A toy drone's hollow arm is open underneath and needs a lid that also holds the lower half of its drive. Measure x from the arm's hinge and z from the motor's axis: the motor, 8.5 x 20 mm, ends at x 54.7, and at x 62.5 an upright shaft of 1.5 mm needs its lower bush, 4.6 x 1.5 mm and fluted outside, with its top at z -3.85 and access to the shaft's end from below. The arm offers pilot holes for 1.4 mm screws at x 29.5 (seat z -2.6) and x 56.5, y ±6 (seat z 0), and its round 15 mm end has two lugs, 0.55 mm proud and 2.6 mm high from z 0, at 48 degrees to each side of the arm's line. From x 32.5 on, the arm's walls end at z 0, where they are 11 mm wide outside; only below each lug does a tongue of the round end's wall, 5.3 mm wide, reach down to z -2.15. From x 7.5 to 32 it must close a wire channel 9.0 mm wide, its underside flush at z -5.4. The motor sheds 1.1 W. We need 800,000 yearly, one pattern for left and right arms.

Symmetry about the arm's line lets one ABS moulding serve both hands.

Two ribs bored 8.42 mm meet the motor from below, and the screws draw them 0.08 mm tight on the can. Elsewhere the can has clearance, and eight floor vents let air reach it.

Under the rotor, a round cup holds the bush in a 4.51 mm press seat, whose plastic flows into the bush's flutes. A 2 mm hole through its floor lets an anvil support the shaft when the hub is pressed on.

Two loops snap over the lugs and hold the lid while the screws go in. Each is 4.8 mm wide, with legs free from z -2.2 that are 1.02 mm thick at the root, 1.09 mm at z 0 and 0.95 mm at the top of the window. Bending out by about 0.32 mm over 4.85 mm would strain even legs by 1.5 x 1.02 x 0.32 / 4.85² = 2.1 %. These are thinner and narrower at the root than just above it, which adds some 15 % and makes it 2.4 %. That is close to ABS's yield at about 2.5 %: the loops take it for assembly and a rare repair, not for frequent snapping, and the screws hold the lid from then on. Their inner faces lean out by 2.5 degrees, so the tool can shut off in their windows without slides.

A tail 8.7 mm wide and 1.2 mm thick closes the wire channel.

The model, in CadQuery:

```python
"""Arm cover."""

import math
import cadquery as cq

SKIN_DRAFT = 2.5
DRAFT = 1.0
RIB_DRAFT = 0.6
SIDES = (1, -1)
SMALL_CLEAR = 1.7
SMALL_BOSS = 3.4
ARM_LENGTH = 62.5
ARM_HALF, ARM_TOP, ARM_WALL, ARM_RIB = 5.5, 5.4, 1.1, 1.2
ARM_LOW_BEVEL = 0.6
COVER_X, COVER_SLANT, COVER_SCREW_X, COVER_SCREW_Z, COVER_TAIL_X = 32.5, 0.15, 29.5, -2.6, 7.5
COVER_FLOOR = ARM_RIB - ARM_TOP
NOTCH_D, NOTCH_DEPTH = 4, 0.9  # across the arm's underside, at the cover's screw
VENT_Y = 2.3
VENT = (1.6, 2.4)
COVER_VENTS = [(35.8, 1.8), (41.2, 4.2), (46.7, 4.2), (52.6, 2.8)]  # x and length
POD_D = 15
POD_WALL = 1.0
POD_BOTTOM = -6.4
EAR_X = 56.5
EAR_Y = 6.0
EAR_SEAT = -2.0
COVER_EAR_D, COVER_EAR_BOTTOM, EAR_SINK_D = 4.9, -4.3, 2.9
COVER_SCREWS = [(COVER_SCREW_X, 0), (EAR_X, EAR_Y), (EAR_X, -EAR_Y)]
LOOP_ANGLE, LOOP_W, LOOP_T, LOOP_TOP = 48, 4.8, 0.95, 3.9
LOOP_ROOT, LOOP_BLEND = -2.2, 1.2  # the legs are free down to here, so that snapping on strains them by about 2.4 % only
LOOP_LEAN = 3  # counted from 0.05 mm inside the root; the loops' inner faces so lean out by 2.5 degrees, and the tool shuts off in their windows
LUG_W = 2.4
LUG_H = 2.6
MOTOR_D = 8.5
MOTOR_LENGTH = 20
MOTOR_X = 54.7
CRADLE_XS, CRADLE_GRIP, MOTOR_ROOM, MOTOR_RELIEF = (37.8, 50), 0.08, 0.3, 0.13  # the cover's screws draw the ribs tight on the can
MOTOR_BACK, LEAD_HOLE = MOTOR_X - MOTOR_LENGTH - MOTOR_ROOM, 5
PINION_TIP = 1.65
SHAFT_D = 1.5
COLLAR_Z = -3.7
BUSH_D = 4.6
BUSH_LENGTH = 1.5
BUSH_GRIP = 0.09
COLLAR_PLAY = 0.15
LOWER_BUSH_Z = COLLAR_Z - COLLAR_PLAY - BUSH_LENGTH


def lean(height, angle):
    return height * math.tan(math.radians(angle))


def prism(x0, x1, y0, y1, z0, z1, angle=0, level=None):
    """A block from z0 to z1. It has its own size at level, and its walls lean in by angle as they rise."""
    grow = 0 if level is None else lean(level - z0, angle)
    return (
        cq.Workplane("XY", origin=((x0 + x1) / 2, (y0 + y1) / 2, z0))
        .rect(x1 - x0 + 2 * grow, y1 - y0 + 2 * grow)
        .extrude(z1 - z0, taper=angle)
    )


def pillar(x, y, z0, z1, d, angle=0):
    """A round boss or hole of diameter d at z0 that narrows by angle toward z1."""
    height = abs(z1 - z0)
    start, way = cq.Vector(x, y, z0), cq.Vector(0, 0, 1 if z1 > z0 else -1)
    if angle:
        solid = cq.Solid.makeCone(d / 2, d / 2 - lean(height, angle), height, start, way)
    else:
        solid = cq.Solid.makeCylinder(d / 2, height, start, way)
    return cq.Workplane(obj=solid)


def rod(x, length, d):
    """A round bar along the motor's axis."""
    return cq.Workplane("YZ", origin=(x, 0, 0)).circle(d / 2).extrude(length)


def along(corners, x0, x1):
    """An end view (y, z) drawn out from x0 to x1."""
    return cq.Workplane("YZ", origin=(x0, 0, 0)).polyline(corners).close().extrude(x1 - x0)


def cover_section(half, bottom, bevel, top=0):
    foot = half - lean(-bottom - bevel, DRAFT)
    right = [(half + lean(top, DRAFT), top), (foot, bottom + bevel), (foot - bevel, bottom)]
    return [*right, *[(-y, z) for y, z in reversed(right)]]


def cradle():
    """Ribs that grip the motor and stop it at both ends."""
    walls = [
        (MOTOR_BACK - ARM_RIB, MOTOR_BACK, LEAD_HOLE),
        *((x - ARM_RIB / 2, x + ARM_RIB / 2, MOTOR_D - CRADLE_GRIP) for x in CRADLE_XS),
        (MOTOR_X + 0.05, MOTOR_X + 1.2, 2 * PINION_TIP + 1),
    ]
    return [
        prism(x0, x1, -ARM_HALF + 0.5, ARM_HALF - 0.5, -ARM_TOP, 0, RIB_DRAFT, 0).cut(rod(x0 - 1, 4, d))
        for x0, x1, d in walls
    ]


def at_pod(body, side):
    return body.rotate((0, 0, 0), (0, 0, 1), side * LOOP_ANGLE).translate((ARM_LENGTH, 0, 0))


def cover_joint(gap):
    """All that lies beyond the slanted joint between the arm's deep part and its cover."""
    return (
        cq.Workplane("XZ")
        .polyline([
            (COVER_X + gap - COVER_SLANT * (ARM_TOP + 2), -ARM_TOP - 2),
            (COVER_X + gap, 0),
            (80, 0),
            (80, -ARM_TOP - 2),
        ])
        .close()
        .extrude(10, both=True)
    )


def snap_loop():
    """Loop of the cover that snaps over one of the pod's lugs."""
    root, foot, lead_in = POD_D / 2 + 0.02, LOOP_ROOT - LOOP_BLEND, 0.6
    inner = POD_D / 2 - 0.03 + lean(LOOP_TOP - lead_in - LOOP_ROOT, LOOP_LEAN)
    outer = inner + LOOP_T
    half = LOOP_W / 2
    width = prism(0, POD_D, -half, half, foot, 0).union(
        prism(0, POD_D, -half, half, 0, LOOP_TOP + 1, RIB_DRAFT, 0)
    )
    window = prism(
        POD_D / 2 - 1, POD_D / 2 + 2, -LUG_W / 2 - 0.1, LUG_W / 2 + 0.1,
        foot - 1, LUG_H + 0.05, SKIN_DRAFT, LUG_H,
    )
    return (
        cq.Workplane("XZ")
        .polyline([
            (root - 0.6, foot),
            (root - 0.2, foot),
            (root + LOOP_T + 0.05, LOOP_ROOT - 0.3),
            (outer, 0),
            (outer - 0.04, LOOP_TOP),
            (inner + 0.38, LOOP_TOP),
            (inner, LOOP_TOP - lead_in),
            (root, LOOP_ROOT),
            (root - 0.6, LOOP_ROOT),
        ])
        .close()
        .revolve(60, (0, 0, 0), (0, 1, 0))
        .rotate((0, 0, 0), (0, 0, 1), -30)
        .intersect(width)
        .cut(window)
    )


def cover_skin():
    skin = (
        along(cover_section(ARM_HALF, -ARM_TOP, ARM_LOW_BEVEL), COVER_X - 2, EAR_X + 1)
        .intersect(cover_joint(0.1))
        .union(pillar(ARM_LENGTH, 0, 0, POD_BOTTOM, POD_D, DRAFT))
        .faces("<Z").edges().fillet(0.5)
    )
    for side in SIDES:
        skin = skin.union(pillar(EAR_X, side * EAR_Y, 0, COVER_EAR_BOTTOM, COVER_EAR_D, RIB_DRAFT))
    # tail that closes the arm's wire channel, with a sunk boss for its screw
    half = ARM_HALF - ARM_WALL - 0.05
    return (
        skin
        .union(prism(COVER_TAIL_X, COVER_X + 0.5, -half, half, -ARM_TOP, COVER_FLOOR))
        .union(pillar(COVER_SCREW_X, 0, COVER_FLOOR, COVER_SCREW_Z, SMALL_BOSS + 2))
        .union(prism(COVER_SCREW_X - NOTCH_D / 2, COVER_SCREW_X + NOTCH_D / 2, -half, half,
                     COVER_FLOOR, COVER_FLOOR + NOTCH_DEPTH))
    )


def cover_room():
    floor, inner = COVER_FLOOR, ARM_HALF - ARM_WALL
    room = (
        along(cover_section(inner, floor, 0.3, 1), MOTOR_BACK - 0.5, MOTOR_X + 0.5)
        .union(pillar(ARM_LENGTH, 0, 1, POD_BOTTOM + ARM_RIB, POD_D - 2 * POD_WALL + 0.04, DRAFT))
        # Between its ribs the can touches neither roof nor floor; the motor's shaft passes through the front rib.
        .union(rod(MOTOR_BACK, MOTOR_X + 0.5 - MOTOR_BACK, MOTOR_D + 2 * MOTOR_RELIEF))
        .union(rod(MOTOR_X, 3, 2 * PINION_TIP + 1))
        .union(rod(COVER_X - 1, 3, LEAD_HOLE))
    )
    # The pod's wall reaches down behind each snap loop, into a notch that frees the loop's legs, and so locates the cover.
    half = LOOP_W / 2 + 0.3
    tongue = prism(POD_D / 2 - 2, POD_D, -half, half, LOOP_ROOT, 0)
    for side in SIDES:
        room = room.union(at_pod(tongue, side))
    for rib in cradle():
        room = room.cut(rib)
    # A press seat with a lead-in at its mouth.
    mouth, seat_d = LOWER_BUSH_Z + BUSH_LENGTH, BUSH_D - BUSH_GRIP
    room = (
        room
        .cut(pillar(ARM_LENGTH, 0, POD_BOTTOM, mouth, BUSH_D + 2.2))
        .union(pillar(ARM_LENGTH, 0, mouth + 0.1, mouth - BUSH_LENGTH, seat_d))
        .union(pillar(ARM_LENGTH, 0, mouth + 0.1, mouth - 0.4, seat_d + 0.58, 30.5))
        .union(pillar(ARM_LENGTH, 0, POD_BOTTOM - 1, LOWER_BUSH_Z + 0.5, SHAFT_D + 0.5))
    )
    for x, length in COVER_VENTS:
        for side in SIDES:
            y = side * VENT_Y
            room = room.union(prism(x - length / 2, x + length / 2, y - VENT[1] / 2, y + VENT[1] / 2,
                                    -ARM_TOP - 1, floor + 0.5))
    return room


def cover_sinks():
    """Room for the heads of the cover's screws."""
    notch = (
        cq.Workplane("XZ")
        .center(COVER_SCREW_X, NOTCH_DEPTH - ARM_TOP - NOTCH_D / 2)
        .circle(NOTCH_D / 2)
        .extrude(ARM_HALF + 1, both=True)
    )
    return [
        notch,
        pillar(COVER_SCREW_X, 0, -ARM_TOP - 1, COVER_SCREW_Z - ARM_WALL, SMALL_BOSS - 0.2),
        *(pillar(EAR_X, side * EAR_Y, EAR_SEAT, POD_BOTTOM - 1, EAR_SINK_D, -DRAFT) for side in SIDES),
    ]


def make_arm_cover():
    cover = cover_skin().cut(cover_room())
    for sink in cover_sinks():
        cover = cover.cut(sink)
    loop = snap_loop()
    for side in SIDES:
        cover = cover.union(at_pod(loop, side))
    for x, y in COVER_SCREWS:
        cover = cover.cut(pillar(x, y, -ARM_TOP, 1, SMALL_CLEAR))
    return cover


result = make_arm_cover()
```
